- What it does: the crew pull it to fire a launcher from a distance. Between launches it closes the rail's rear end and must stay there by itself while the launcher is wheeled about.
- Rail end: a square bore of 34.4 mm in a box 40 mm wide. The floor has a 5.5 mm hole on its centreline, 27 mm in from the end.
- Cord: 3 mm, arriving along the bore's axis. Its coil, 25 mm across, begins 40 mm inside the rail.
- Pull: about 100 N, by a gloved hand.
- It must come out with the fingertips, without a tool.
- Outdoors, all season.
- 30 a year, with no money for a mould.

Handle, plug and catch can be one piece if it is printed, and at 30 a year without a mould that settles the process: PA12 powder, tough enough for a snap.

The head is 40 mm square and 12 mm thick, the width of the rail. Its inner edge has a 2 mm chamfer, so fingertips get behind it. The plug is 34 mm square and 10 mm deep, with 0.2 mm of play each side.

A tongue, 12 mm wide and 2 mm thick, runs on from the plug along the floor and carries a ramped pip for the 5.5 mm hole. The pip must dip 0.7 mm on its way in. Over 17 mm of free tongue that strains the nylon by 3 × 2 × 0.7 / (2 × 17²) = 0.7%, which it takes again and again. The tongue ends 32.5 mm in, short of the coil.

The cord passes a 4 mm hole in a 3 mm floor and is knotted in the hollow head.

The model, in CadQuery:

```python
"""Lanyard handle. It is stowed by its plug in the rail's rear end, at z = 0, where a ramped pip on a springy tongue holds it; the cord is knotted in its hollow.
+Z points out of the rail, and +Y down to its floor."""

import math
import cadquery as cq


def tan(degrees):
    return math.tan(math.radians(degrees))


RAIL_W = 40
RAIL_BORE = 34.4
HANDLE_L = 12
HANDLE_PLUG = 10
TONGUE, TONGUE_PIP, PIP_S, PIP_HOLE = (12, 2), 0.9, 27, 5.5  # the handle's catch, and its hole in the rail's floor


def rounded_block(w, r, z0, z1):
    """A square block from z0 to z1, with upright edges of radius r."""
    return cq.Workplane("XY", origin=(0, 0, z0)).rect(w, w).extrude(z1 - z0).edges("|Z").fillet(r)


plug, (wide, thick) = RAIL_BORE - 0.4, TONGUE

handle = rounded_block(RAIL_W, 4, 0, HANDLE_L).faces("<Z").edges().chamfer(2)  # a grip for the fingertips
handle = handle.union(rounded_block(plug, 3, -HANDLE_PLUG, 0).faces("<Z").edges().chamfer(1))
handle = handle.cut(rounded_block(plug - 5, 2, 3 - HANDLE_PLUG, HANDLE_L + 3))
handle = handle.cut(cq.Workplane("XY", origin=(0, 0, -HANDLE_PLUG)).circle(4 / 2).extrude(3))

tongue = cq.Workplane("XY", origin=(0, plug / 2 - thick, -PIP_S - PIP_HOLE)).box(
    wide, thick, PIP_S + PIP_HOLE, centered=(True, False, False)
)
pip = cq.Solid.makeCone(
    PIP_HOLE / 2,
    PIP_HOLE / 2 - TONGUE_PIP / tan(35),
    TONGUE_PIP,
    cq.Vector(0, plug / 2, -PIP_S),
    cq.Vector(0, 1, 0),
)
handle = handle.union(tongue).union(cq.Workplane(obj=pip))

result = handle
```
